The side plate of a small warehouse vehicle has a wheel arch, open at the bottom, through which the drive wheel is taken out. A removable part must tie the two feet of the arch together and hold the lower edge of the vehicle's plastic shell.

From the floor point below the axle, in the side plate's outer face:
- The arch is 160 mm wide. The 5 mm plate starts 27 mm above the floor.
- Each foot has an M5 thread, 95 mm from the middle and 39 mm up.
- The shell's screw is M5, in the middle, 33 mm up.
- The shell's inner face lies 5.4 mm outside the plate at 30 mm height, and leans inward by 1 degree going up.
- Load: a knock of 200 N on the shell at the middle.
- Indoors, near floor dirt. Two per vehicle, 200 a year.

Little more than 5 mm is free between plate and shell, so this is a flat bar 5 mm thick with nothing standing proud. The two fixing holes are countersunk for flat-head M5 screws. The same 5 mm gives the shell's M5 screw a full diameter of thread in the bar.

It is laser-cut from S235, countersunk, tapped and powder coated. The bar is 212 mm long, which laps each foot by 26 mm and leaves 11 mm beyond each screw. It is 21 mm high, from 27 to 48 mm above the floor, with 3 mm corner radii.

The weakest section is at the middle thread, where 16 x 5 mm remain. A 200 N knock there gives 200 x 190/4 = 9,500 N mm over 67 mm³, or 142 MPa, below the steel's 235. With the shell off, two screws free the whole arch for a wheel change.

The model, in build123d:

```python
"""Arch bar. Ties the feet of a wheel arch, and takes the skirt screw. Origin: in its back, on the floor under the axle; y is up."""

from build123d import *

SKIRT_SCREW_Z = 33
PLATE_T = 5
BASE_Z = 27
BAR_SIZE, BAR_BOLT = (212, 21), (95, 39)  # across the foot of each wheel arch
CLEAR = {3: 3.4, 4: 4.5, 5: 5.5, 6: 6.6, 8: 9}
SUNK_HEAD = 2.24  # ISO 10642, times the thread
SIDES = (1, -1)


def holes(*patterns):
    """Holes through a plate: (diameter, places)."""
    for d, places in patterns:
        with Locations(*places):
            Hole(d / 2)


BAR_HOLES = [(s * BAR_BOLT[0], BAR_BOLT[1]) for s in SIDES]
SKIRT_THREADS = ((5, [(0, SKIRT_SCREW_Z)]),)

with BuildPart() as bar:
    with BuildSketch():
        with Locations((0, BASE_Z)):
            RectangleRounded(*BAR_SIZE, 3, align=(Align.CENTER, Align.MIN))
    extrude(amount=PLATE_T)
    with Locations(*[(x, z, PLATE_T) for x, z in BAR_HOLES]):
        CounterSinkHole(CLEAR[5] / 2, 5 * SUNK_HEAD / 2, PLATE_T, 90)
    holes(*SKIRT_THREADS)

result = bar.part
```
